- Stiffens a moulded rubber flap that shuts a pump's suction bore, so that back pressure can't push the flap through.
- Datum: the flap's centre. The rubber is 96 mm across and 12 mm thick, and the disc lies at mid-thickness.
- The flap closes on a flat seat with a 76.2 mm bore and 102 mm outside.
- Back pressure: 5.9 bar on the side away from the seat.
- The rubber must stay tied to the disc on both faces. No liquid may get through the disc to the skin that seals.
- In the mould, one pin with a 4 mm tip holds and centres the disc from the back.
- Sewage to 60 °C.
- Quantity: 1,000 a year.

At 84 mm across, the disc overlaps the bore by 3.9 mm all round and leaves 6 mm of rubber at its edge. Its 4 mm thickness leaves 4 mm of rubber on each face. As a plate resting on the bore's edge it sees 1.24 × 0.59 × (38.1/4)² = 66 MPa at the centre, against a yield of about 205 MPa for 304 stainless.

Six 8 mm holes on a 50 mm circle let rubber run through and tie the two skins together. There the plate sees 50 MPa round and 38 MPa outward, so a hole's edge sees about 3 × 50 − 38 = 112 MPa, which is still safe.

The centring dimple is 4 mm across and blind. Its point leaves 1.3 mm of steel, so back pressure never reaches the sealing skin. The disc is laser cut, dimpled in a jig, tumbled, and primed for the rubber.

CAD program (CadQuery, mm):

```python
"""Flap disc."""

import cadquery as cq

DISC_D = 84
DISC_T = 4
DIMPLE_D = 4
DIMPLE_DEPTH = 1.5
ANCHORS = 6
ANCHOR_D = 8
ANCHOR_PCD = 50

disc = cq.Workplane("XY").circle(DISC_D / 2).extrude(DISC_T / 2, both=True)

# centres it in the mould; blind, so that back pressure bears on the steel
dimple = (
    cq.Workplane("XZ", origin=(0, 0, -DISC_T / 2))
    .polyline([
        (0, -1),
        (DIMPLE_D / 2, -1),
        (DIMPLE_D / 2, DIMPLE_DEPTH),
        (0, DIMPLE_DEPTH + 0.3 * DIMPLE_D),  # the drill's point
    ])
    .close()
    .revolve(360, (0, 0), (0, 1))
)
disc = disc.cut(dimple)

# rubber runs through these and ties its two skins together
disc = (
    disc.faces(">Z")
    .workplane(origin=(0, 0, 0))
    .polarArray(ANCHOR_PCD / 2, 0, 360, ANCHORS)
    .hole(ANCHOR_D)
)

result = disc
```
